Supply water enters a pressure washer pump through this part, which holds the filter and takes back water from the bypass. Distances are from the pump's face.
- Pump: a parallel 1/2 in pipe port, tapped 15 mm deep. This joint stays put.
- Filter: a cone 35 mm long and 16.4 mm across at its open end, with a rim 22 mm across and 1.5 mm thick. Its open end faces the supply, at 75 mm.
- A screwed cap clamps the rim. It has an M24 × 1.5 thread behind a plain 25 mm mouth 3 mm deep, which starts at 63 mm, and it comes off to clean the filter.
- Bypass: a hose barb with an R1/4 thread, square to the axis at 21.5 mm, behind the filter.
- 15 L/min at up to 8 bar, outdoors.
- 8,000 a year.

The joint to the pump is permanent, so it is an R1/2 taper that goes 10 mm into the port with sealant. The cap is taken off often, so it has a parallel M24 thread, with an O-ring in the thread's relief. There the gap to the cap's mouth is 1.6 mm for a 2 mm cord.

I turn the body from 25.4 mm hexagon bar in C360 brass. The bar gives a spanner its grip, and each flat is 14.7 mm wide, enough for the 13.2 mm bypass thread without a boss.

The filter lies in a 17 mm bore, 45 mm deep, which leaves 10 mm beyond its tip. From there a 14 mm waterway leads to the pump, and 15 L/min moves through it at 1.6 m/s. The bypass joins this narrower part, so returning water does not pass the filter again. The thinnest wall round the filter is 2 mm; at 8 bar it carries less than 4 MPa.

The model, in CadQuery:

```python
"""Strainer body."""

from math import cos, radians, tan
import cadquery as cq

M24 = (24, 1.5)
PIPE_14 = (13.157, 1.337)
PIPE_12 = (20.955, 1.814)
PIPE_TAPER, GAUGE_12, PIPE_IN = 1 / 16, 8.2, 10  # ISO 7-1: taper, gauge length of R1/2, and how far it goes into the port
NECK = 3
NECK_UNDER = 2.2
INLET_BORE = 14
STRAINER_HEX = 25.4
STRAINER_L = 63
BARB_AT = 21.5
STRAINER_END = 75
FILTER_D = 17
FILTER_DEPTH = 45


def plug_end(thread, length, nose=0):
    """Corners of a thread with its relief, below a shoulder at z = 0; a plain nose may lead it."""
    d = thread[0]
    return [*[(d - 3, -length), (d - 3, nose - length)][:nose and 2], (d - 2, nose - length), (d, nose + 1 - length), (d, -NECK), (d - NECK_UNDER, -NECK), (d - NECK_UNDER, 0)]


def hex_head(flats, z0, z1, corners=1.16, under=0.98):
    """Corners of a hexagon's turned outline, chamfered at both ends."""
    rise = flats / 2 * tan(radians(30))
    return [(under * flats, z0), (corners * flats, z0 + (corners - under) * rise), (corners * flats, z1 - (corners - 0.98) * rise), (0.98 * flats, z1)]


TAPER_END = 7
TAPER = [(PIPE_12[0] + (z + PIPE_IN - GAUGE_12) * PIPE_TAPER, z) for z in (1.2 - PIPE_IN, TAPER_END)]
STRAINER_BODY = [
    (TAPER[0][0] - 2.4, -PIPE_IN),
    *TAPER,
    *hex_head(STRAINER_HEX, TAPER_END + 1, STRAINER_L),
    *[(d, STRAINER_L - z) for d, z in plug_end(M24, STRAINER_END - STRAINER_L, 3)[::-1]],
    (FILTER_D, STRAINER_END),
    (FILTER_D, STRAINER_END - FILTER_DEPTH),
    (INLET_BORE, STRAINER_END - FILTER_DEPTH),
    (INLET_BORE, -PIPE_IN),
]

hexagon = cq.Workplane("XY").polygon(6, STRAINER_HEX / cos(radians(30))).extrude(200, both=True)
barb_hole = cq.Workplane("XZ").moveTo(0, BARB_AT).circle(PIPE_14[0] / 2).extrude(-STRAINER_HEX / 2)

result = (
    cq.Workplane("XZ")
    .polyline([(d / 2, z) for d, z in STRAINER_BODY])
    .close()
    .revolve(360, (0, 0), (0, 1))
    .intersect(hexagon)
    .cut(barb_hole)
)
```
